Each long radio antenna stands on a 36 mm pole that folds down between two upright cheeks on the cabin roof. I want the base between those cheeks and the roof.

The pole's axis is the datum. The cheeks are 6.35 mm aluminium plate with their inner faces 18 mm to each side. They reach from 36 mm forward to 112 mm aft. The antenna cable comes up through the roof on the pole's axis, in an M20 x 1.5 gland with a 24 mm hexagon, and the joint must stay watertight. The roof is 3 mm aluminium with a 22 mm hole there. It ends 122 mm aft of the axis, where it is welded to the cabin's aft wall.

Rolling and wind put about 100 N m sideways on the base. Two a boat, 24 a year.

The roof is too thin for both jobs: an M20 x 1.5 gland would get two turns of thread in it, and the cheeks would load it along two narrow lines. A 6.35 mm base gives the gland four turns and spreads the load.

The plate is 165 x 84 mm. That leaves 12 mm in front of the cheeks, 5 mm behind them and nearly 18 mm beside them, enough for a fillet weld and a border that can be welded to the roof. At 84 mm wide, 100 N m becomes about 1.2 kN up on one edge and down on the other.

The roof's edge sets the aft end. With 12 mm behind the cheeks, as in front, the plate would end 124 mm aft of the axis and hang 2 mm over that edge. The weld would have no roof to lie on there, and water could creep under the plate to the 22 mm hole. So the plate ends at 117 mm, with 5 mm behind the cheeks and 5 mm of roof behind the plate, each enough for a 3 mm fillet.

The only hole is the tapped M20 on the pole's axis. The corners have an 8 mm radius, so the weld runs round without a stop. It is laser-cut from 5052-H32, which welds to roof and cheeks, and painted in place.

CAD program (build123d, mm):

```python
"""Whip foot. x runs aft from the pole's axis; z is the height above the boat's lowest point, so the plate starts at 2065."""

from build123d import *

LIGHT = 3.04
STOUT = 6.35
ROOF = 2062
ROOF_TOP = ROOF + LIGHT
CUT = Mode.SUBTRACT


def level(z):
    return Plane.XY.offset(z)


def outline(*corners, radius=0, mode=Mode.ADD):
    face = Face(Wire.make_polygon(corners))
    add(face.fillet_2d(radius, face.vertices()) if radius else face, mode=mode)


def panel(u, v, radius=0, mode=Mode.ADD):
    outline((u[0], v[0]), (u[1], v[0]), (u[1], v[1]), (u[0], v[1]), radius=radius, mode=mode)


def discs(d, *centres, mode=Mode.ADD):
    with Locations(*centres):
        Circle(d / 2, mode=mode)


def holes(d, *centres):
    discs(d, *centres, mode=CUT)


with BuildPart() as foot:
    with BuildSketch(level(ROOF_TOP)):
        panel((-48, 117), (-42, 42), 8)  # the roof ends at 122, and the aft weld needs 5 of it
        holes(20, (0, 0))
    extrude(amount=STOUT)

result = foot.part
```
